A shallow steel box on the back of a laboratory cabinet holds mains parts that give off about 35 W, and this lid closes it. The box is 640 mm wide and 300 high. Along its top and bottom, lips reach out to 168 mm from the centre, with pilot holes for 3.5 mm screws at (0, ±160) and (±280, ±160) mm. A guard round the box stands 10 mm further out than the lips and roofs it against drips. Fingers must not reach the live parts, air must pass by itself, and the lid has to be earthed. It comes off for service only. Yearly need: 600.

With no fan, warm air has to rise out of the box, so the lid has two rows of slots 210 mm apart in height, one for air to enter and one for it to leave. Each row has 24 upright slots, 50 x 4 mm, at 10 mm pitch, which opens about 47 cm². At 4 mm wide they keep fingers out.

The lid is a flat sheet of 1.52 mm steel, 640 x 336 mm, so it covers the lips to their edges. It needs no bends, because the box's lips already stiffen the joint. With the sheet's thickness, 8.5 mm remains under the guard for screw heads. Six 4 mm holes match the pilots with a little play. It is laser cut, given a welded earth stud, and then powder coated with the stud and its flange masked, since powder there would insulate the earth lead.

The part in build123d (millimetres):

```python
"""Control lid, drawn in its place on the cabinet: x = 0 is the middle, y = 0 the cabinet's front, z = 0 the floor.

The box's centre is at x = 0, z = 250, and +y points out of the cabinet's back.
"""

from build123d import *

T16 = 1.52
CLEAR = 4
DEPTH = 550
BACK = DEPTH + T16
BOX_W, BOX_H, BOX_D, BOX_Z, BOX_LIP = 640, 300, 88, 250, 18
UP = (0, 0, 1)
AFT = (0, 1, 0)
RIGHT = (1, 0, 0)
BELOW = (Align.CENTER, Align.CENTER, Align.MAX)
CUT = Mode.SUBTRACT
SIDES = (-1, 1)


def at(x, y, z, out=UP):
    """A place whose own z points along out; on an upright face its own y points up."""
    return Location(Plane((x, y, z), x_dir=RIGHT if out[2] else (-out[1], out[0], 0), z_dir=out))


def front(y):
    return Plane.XZ.offset(-y)


LID_SCREWS = [at(x, BACK + BOX_D + T16, BOX_Z + s * (BOX_H / 2 + 10), AFT) for s in SIDES for x in (-280, 0, 280)]


def drill(d, places, depth=15):
    with Locations(*places):
        Cylinder(d / 2, depth, align=BELOW, mode=CUT)


def outline(*corners):
    """A polygon; a corner's third number rounds it."""
    with BuildSketch() as shape:
        with BuildLine():
            Polyline([c[:2] for c in corners], close=True)
        make_face()
        for x, y, r in (c for c in corners if len(c) == 3):
            fillet(shape.vertices().sort_by_distance((x, y, 0))[0], r)
    return shape.sketch


def window(w, h, x=0, y=0, r=0):
    return outline(*[(x + s * w / 2, y + t * h / 2, r)[:3 if r else 2] for s, t in ((-1, -1), (1, -1), (1, 1), (-1, 1))])


with BuildPart() as lid:
    with BuildSketch(front(BACK + BOX_D + T16)):
        add(window(BOX_W, BOX_H + 2 * BOX_LIP, 0, BOX_Z, 3))
        with Locations((0, BOX_Z - 105), (0, BOX_Z + 105)):
            with GridLocations(10, 1, 24, 1):
                SlotOverall(50, 4, rotation=90, mode=CUT)
    extrude(amount=T16)
    drill(CLEAR, LID_SCREWS)

result = lid.part
```
